Two folded steel channels form the sides of our wrapper's mast, and something has to tie them together along the front. Their outer faces are 100 mm apart. Each has a flange turned inward by 25 mm, with a 6 mm outside radius at the bend. The mast is 1,885 mm high from foot plate to cap.

The front also carries the lift. A gearmotor's 20 mm shaft comes through on the centre line, 70 mm above the foot. The sprocket's hub begins 4 mm behind the mast's front plane. At 1,837 mm an M10 screw holds the chain's upper sprocket, and has to move up and down by at least 12 mm to tension the chain. The mast bends and twists under the film's pull. 150 a year, indoors.

A plain strip does this: 3 mm S235, laser cut, 94 mm wide and 1,885 mm long, welded to both flanges. The thickness leaves 1 mm to the sprocket's hub.

At 94 mm the edges stand 3 mm in from the mast's outer faces. They reach 3 mm over the bends, which fall away by 0.8 mm there, so a fillet weld has a corner to sit in and a small gap to close. The strip overlaps each flange by 22 mm and bridges the 50 mm between them.

There are only two openings. A 32 mm hole gives the shaft 6 mm all round, so the motor can be aligned by its own mounting, and leaves 62 mm of width beside it. An upright slot, 11 x 26 mm, guides the M10 screw sideways and lets it move by 15 mm. Everything else on the front is welded or clamped, and needs no hole here.

The part in CadQuery (millimetres):

```python
"""Mast face, drawn lying flat: y is the height above the floor, with the top of the foot at y = 215, and z points to the mast's front."""

import cadquery as cq

CLEAR = {3: 3.4, 4: 4.5, 5: 5.5, 6: 6.6, 8: 9, 10: 11}
DECK_Z, DECK_T = 195, 10
DECK_TOP = DECK_Z + DECK_T
MAST_X = 50
MAST_T = 3
MAST_TOP = 2100
FOOT_T = 10
MAST_Z = DECK_TOP + FOOT_T
CHAIN_PITCH = 9.525
TEETH = 13
LINKS = 384
SPROCKET_Z = 285
IDLER_Z = SPROCKET_Z + (LINKS - TEETH) / 2 * CHAIN_PITCH


result = (
    cq.Workplane("XY")
    .moveTo(0, (MAST_Z + MAST_TOP) / 2)
    .rect(2 * (MAST_X - MAST_T), MAST_TOP - MAST_Z)
    .moveTo(0, SPROCKET_Z)
    .circle(32 / 2)
    .moveTo(0, IDLER_Z)
    .slot2D(26, CLEAR[10], 90)
    .extrude(MAST_T)
)
```
